- Needed: 200,000 a year of the tray that holds battery and main board inside a small drone and closes its sides.
- Datum: floor z 0, middle of the craft, nose toward −y; mm.
- Battery: 16 g, 26.4 wide, underside at z 14.8, slides in from the rear from y 24.5 to −19.5.
- Main board: 26.2 wide, 0.8 thick, underside at z 12.5. It comes from below and must stay up by itself until the belly is on. Its tongue, 10 wide, carries the USB socket out at the rear; its battery header, 6 wide, stands up at (−6.1, −21.4); four 0.6 lamp leads leave it forward between x 2 and 6.
- Belly: meets at z 9.6; screws of 1.4 × 6 from below at (±10.9, −21.9), heads seated at z 10.7, and at (±12, 20.1), heads seated at z 8.3.
- Frame above: screws at (±18.6, 9), face z 11.2, and at (±16.6, −23.5), on a face that falls outward at 10.5 degrees and lies at z 10.6 at the screw.
- Four 0.6 motor leads enter each side at y 6.
- Lamp board: back face at y −30.6, to be clamped by a screw at z 18.3.
- Nose shell: closes the sides above z 18.2; its edge rises behind y 11.
- Hard landings throw the battery down on it.

Holding a board that is pushed in from below calls for walls that give, so I mould this in PA6. A barb on each side, 3 mm long, reaches 0.35 mm under the board's edge; the walls, about 1 mm thick, bow out as it passes. Gaps in the ledges above let the mould form the barbs' top faces without a slide.

Between plain walls the barbs' hold is too scant: the board has 0.2 to 0.3 mm of play to each side, so when it lies hard over, the far barb keeps only about 0.1 mm, which tolerances can use up. So each side wall has two upright ribs beside the board's edge, one before and one behind the barb, standing 0.15 mm proud, with a slope below that leads the board in; they cut the play to 0.29 − 0.15 = 0.14 mm and leave the far barb 0.35 − 0.14 = 0.21 mm.

The battery slides on two side ledges that run in to x = 11.6, so each reaches 13.2 − 11.6 = 1.6 mm under it. The same ledges, 1.5 mm thick, are the board's stop from above. The middle stays open. The rear belly screws end at 8.3 + 6 = 14.3, 0.5 mm below the battery, in holes that open under it, so no longer screw may go there.

Ears cut to the frame's sloping face and two flat lugs take the frame screws; the upright wings in front of the lugs only close the sides. Each lead notch is 2.4 mm wide, a push fit for four leads of 0.6. A 1 mm tab on a bracket at the front clamps the lamp board, with a slot that lets the screw find its height.

The model, in CadQuery:

```python
"""Cradle."""

import math
import cadquery as cq

DRAFT = 0.8
ARM = 43
POST = (21.5, 6)
KEEL_Z, KEEL_SLOPE = 9.7, 0.185
PACK_W = 26.4
PACK_Y = -19.5
PACK_Z = 14.8
PACK_PLAY = 0.2
CONTACT_X = -6.1
BAY_X = PACK_W / 2 + PACK_PLAY
BAY_FLOOR = PACK_Z
WING_Z = 11.2
WING_SCREW, EAR_SCREW, REAR_SCREW = (18.6, 9.0), (16.6, -23.5), (12.0, 20.1)
BOSS_D = 3.1
PILOT_D = 1.1
SCREW_HOLE = 1.6
CHEEK_Z = 18.2
BOARD_T = 0.8
LAMP_BOARD_Y, LAMP_SCREW_Z = -31.4, 18.3
SEAM_Z, CRADLE_X, CRADLE_Y, CRADLE_WALL = 9.6, 14.5, (-25.4, 22.6), 1.0
CRADLE_WING = [(14.0, 0.8), (20.5, 3.9), (20.4, 4.6), (14.0, 3.45)]
CRADLE_LUG = [(14.0, 7.35), (20.2, 7.35), (20.4, 9.6), (19.5, 10.8), (14.0, 10.8)]
CRADLE_EAR = [(13.8, -25.2), (17.3, -25.2), (18.2, -24.3), (18.2, -22.7), (17.4, -21.8), (13.8, -19.6)]
LEDGE_X, TAB_W, TAB_T = 11.6, 4.8, 1.0
BOARD_Z = 12.5
BOARD_X = 13.1
TONGUE_X = 5.0
BOARD_TOP = BOARD_Z + BOARD_T
BOARD_SCREW = (10.9, -21.9)
BOARD_NOTCH = [v - BOSS_D / 2 - 0.3 for v in REAR_SCREW]
CLIP_Y, CLIP_L, CLIP_BARB = -9, 3, 0.35  # the barbs that hold the board until the belly is on
CLIP_RIB = 0.15  # ribs beside the barbs, which keep the board from slipping off the far one
LAMP_SOCKET = (3.2, -20.0)
HEADER_Y = -21.4
WIRE_D = 0.6


def keel(x):
    """Height of the frame's sloping underside."""
    return KEEL_Z + (POST[0] - min(abs(x), ARM)) * KEEL_SLOPE


def both_sides(half):
    """A half outline and its mirror image about x = 0, as one outline."""
    return [*half, *[(-x, v) for x, v in reversed(half) if x]]


def handed(shape):
    return shape.mirror("YZ", union=True)


def prism(points, axis, start, end):
    """An outline drawn along an axis: (y, z) along x, (x, z) along y, (x, y) along z."""
    plane, origin, length = {
        "x": ("YZ", (start, 0, 0), end - start),
        "y": ("XZ", (0, start, 0), start - end),
        "z": ("XY", (0, 0, start), end - start),
    }[axis]
    return cq.Workplane(plane, origin=origin).polyline(points).close().extrude(length)


def inset(points, by):
    """A closed outline with every side moved inward."""
    turn = math.copysign(1, sum(a[0] * b[1] - b[0] * a[1] for a, b in zip(points, [*points[1:], points[0]])))
    moved = []
    for k, p in enumerate(points):
        a = (cq.Vector(*p) - cq.Vector(*points[k - 1])).normalized()
        b = (cq.Vector(*points[(k + 1) % len(points)]) - cq.Vector(*p)).normalized()
        step = cq.Vector(-a.y - b.y, a.x + b.x) * (turn * by / (1 + a.dot(b)))
        moved.append((p[0] + step.x, p[1] + step.y))
    return moved


def drafted(points, start, end, draft=DRAFT):
    """A plan drawn from one height to another, narrowing by the draft as it goes."""
    far = inset(points, abs(end - start) * math.tan(math.radians(draft)))
    wires = [
        cq.Wire.makePolygon([cq.Vector(x, y, z) for x, y in plan], close=True)
        for plan, z in ((points, start), (far, end))
    ]
    return cq.Workplane(obj=cq.Solid.makeLoft(wires, True))


def rectangle(x0, x1, y0, y1):
    return [(x0, y0), (x1, y0), (x1, y1), (x0, y1)]


def turned(profile):
    """A solid of revolution about z from (radius, z)."""
    return cq.Workplane("XZ").polyline(profile).close().revolve(360, (0, 0), (0, 1))


def under_keel(start=-1):
    return prism(
        [(start, -20), (start, KEEL_Z + (POST[0] - start) * KEEL_SLOPE), (ARM, keel(ARM)), (90, keel(ARM)), (90, -20)],
        "y", -90, 90,
    )


def cradle_below():
    """What the core forms from below: the board's room, less the rear screws' bosses, and notches for the leads and the USB socket."""
    front, rear = CRADLE_Y
    pilot = turned([(0, -1), (0.75, -1), (0.75, 0), (PILOT_D / 2, 0.3), (PILOT_D / 2, 4.7), (0, 4.7)])
    rear_pilot = turned([(0, -1), (0.75, -1), (0.75, 0), (PILOT_D / 2, 0.3), (PILOT_D / 2, BAY_FLOOR - SEAM_Z), (0, BAY_FLOOR - SEAM_Z)])
    (x, y), side, back = (v + 0.35 for v in BOARD_NOTCH), BAY_X + 0.05, rear - CRADLE_WALL + 0.1
    room = both_sides([(side, front + CRADLE_WALL - 0.1), (side, y), (x + 0.7, y), (x, y + 0.7), (x, back)])
    grip, flare = 2 * WIRE_D, SEAM_Z + 0.3  # four motor leads are a push fit in each side's notch
    notch = [(POST[1] + u, z) for u, z in both_sides([(grip + 0.3, SEAM_Z - 1), (grip + 0.3, SEAM_Z), (grip, flare), (grip, WING_Z + 0.6)])]
    return [
        drafted(room, SEAM_Z - 1, BOARD_TOP),
        prism(rectangle(LAMP_SOCKET[0] - 2.2, LAMP_SOCKET[0] + 3.6, front - 0.5, front + 2), "z", SEAM_Z - 1, BOARD_Z + 0.4),
        drafted(rectangle(-TONGUE_X - 0.4, TONGUE_X + 0.4, rear - 2.5, rear + 0.5), SEAM_Z - 1, BOARD_TOP + 0.15),
        handed(prism(notch, "x", 12, 15)),
        handed(pilot.translate((*BOARD_SCREW, BOARD_TOP))),
        handed(rear_pilot.translate((*REAR_SCREW, SEAM_Z))),
    ]


def clip_windows():
    """Gaps in the ledges, through which the cavity forms the top of each barb."""
    return handed(prism(rectangle(LEDGE_X - 1, BAY_X, CLIP_Y - CLIP_L / 2 - 0.5, CLIP_Y + CLIP_L / 2 + 0.5), "z", BOARD_Z - 0.1, BAY_FLOOR + 1))


def make_cradle():
    front, rear = CRADLE_Y
    low, high, tab_y = CHEEK_Z - 0.1, 22.4, LAMP_BOARD_Y + BOARD_T
    cradle = (
        cq.Workplane("XY", origin=(0, (front + rear) / 2, SEAM_Z))
        .placeSketch(cq.Sketch().rect(2 * CRADLE_X, rear - front).vertices().fillet(0.6))
        .extrude(high - SEAM_Z, taper=DRAFT)
        .cut(prism([(front - 1, low), (8, low), (12, high), (12, high + 1), (front - 1, high + 1)], "x", -16, 16))
    )

    # the bay, with a ledge for the pack on each side
    x, y = (v + 0.2 for v in BOARD_NOTCH)
    opening = both_sides([(LEDGE_X, PACK_Y - 0.4), (LEDGE_X, y - 1), (x - 0.8, y + 0.4), (x - 0.8, rear - 2)])
    cradle = (
        cradle
        .cut(drafted(rectangle(-BAY_X - 0.15, BAY_X + 0.15, front - 2, rear + 2), high + 1, BAY_FLOOR))
        .cut(prism(opening, "z", BOARD_Z, high).edges("|Z").fillet(0.6))
        .cut(prism(rectangle(CONTACT_X - 3.2, CONTACT_X + 3.2, HEADER_Y - 1.8, PACK_Y + 1), "z", BOARD_Z, high))
    )

    # bosses for the board, ears that lie against the frame's sloping underside, wings, and lugs for the frame screws
    boss = turned([(0, 0), (BOSS_D / 2, 0), (BOSS_D / 2 - 0.1, 5.5), (0, 5.5)])
    cradle = (
        cradle
        .union(handed(boss.translate((*BOARD_SCREW, BOARD_TOP))))
        .union(handed(prism(CRADLE_EAR, "z", SEAM_Z, WING_Z).intersect(under_keel())))
        .union(handed(drafted(CRADLE_WING, SEAM_Z, low, 0.6)))
        .union(handed(prism(CRADLE_LUG, "z", SEAM_Z, WING_Z)))
    )
    screws = (
        cq.Workplane("XY", origin=(0, 0, WING_Z))
        .pushPoints([(side * x, y) for x, y in (WING_SCREW, EAR_SCREW) for side in (1, -1)])
        .circle(SCREW_HOLE / 2)
        .extrude(-3)
    )
    cradle = cradle.cut(screws)

    # bracket that clamps the lamp board to the nose
    tab = drafted(
        rectangle(-TAB_W / 2, TAB_W / 2, tab_y - 0.05, tab_y + TAB_T + 0.06), BOARD_TOP, LAMP_SCREW_Z + 2, 0.6
    ).intersect(prism(rectangle(-5, 5, tab_y, 0), "z", 0, 30))
    slot = (
        cq.Workplane("XZ", origin=(0, tab_y - 1, LAMP_SCREW_Z + 2))
        .slot2D(4 + SCREW_HOLE - 0.1, SCREW_HOLE - 0.1, 90)
        .extrude(-3)
    )
    cradle = (
        cradle
        .union(prism(rectangle(-TAB_W / 2, TAB_W / 2, tab_y + 0.2, front + 1), "z", BOARD_TOP, BAY_FLOOR))
        .union(tab)
        .union(prism([(tab_y + 0.5, BAY_FLOOR - 0.5), (tab_y + 0.5, LAMP_SCREW_Z - 1.7), (front + 1, BAY_FLOOR - 0.5)], "x", -0.4, 0.4))
        .cut(slot)
    )

    for tool in [*cradle_below(), clip_windows()]:
        cradle = cradle.cut(tool)

    # the side walls bow out as the board is pushed past these barbs
    tip, top = BOARD_X - CLIP_BARB, BOARD_Z - 0.1
    barb = [(BAY_X + 0.3, top - 2.2), (tip, top - 0.4), (tip, top), (BAY_X + 0.3, top)]
    cradle = cradle.union(handed(prism(barb, "y", CLIP_Y - CLIP_L / 2, CLIP_Y + CLIP_L / 2)))

    # upright ribs beside the board's edge, before and behind each barb and clear of the gaps in the ledges
    face, away = BAY_X - CLIP_RIB, CLIP_L / 2 + 1.5
    rib = [(BAY_X + 0.3, BOARD_Z - 2), (face, BOARD_Z - 0.2), (face - 0.015, BOARD_TOP + 0.1), (BAY_X + 0.3, BOARD_TOP + 0.1)]
    for middle in (CLIP_Y - away, CLIP_Y + away):
        cradle = cradle.union(handed(prism(rib, "y", middle - 0.5, middle + 0.5)))
    return cradle


result = make_cradle()
```
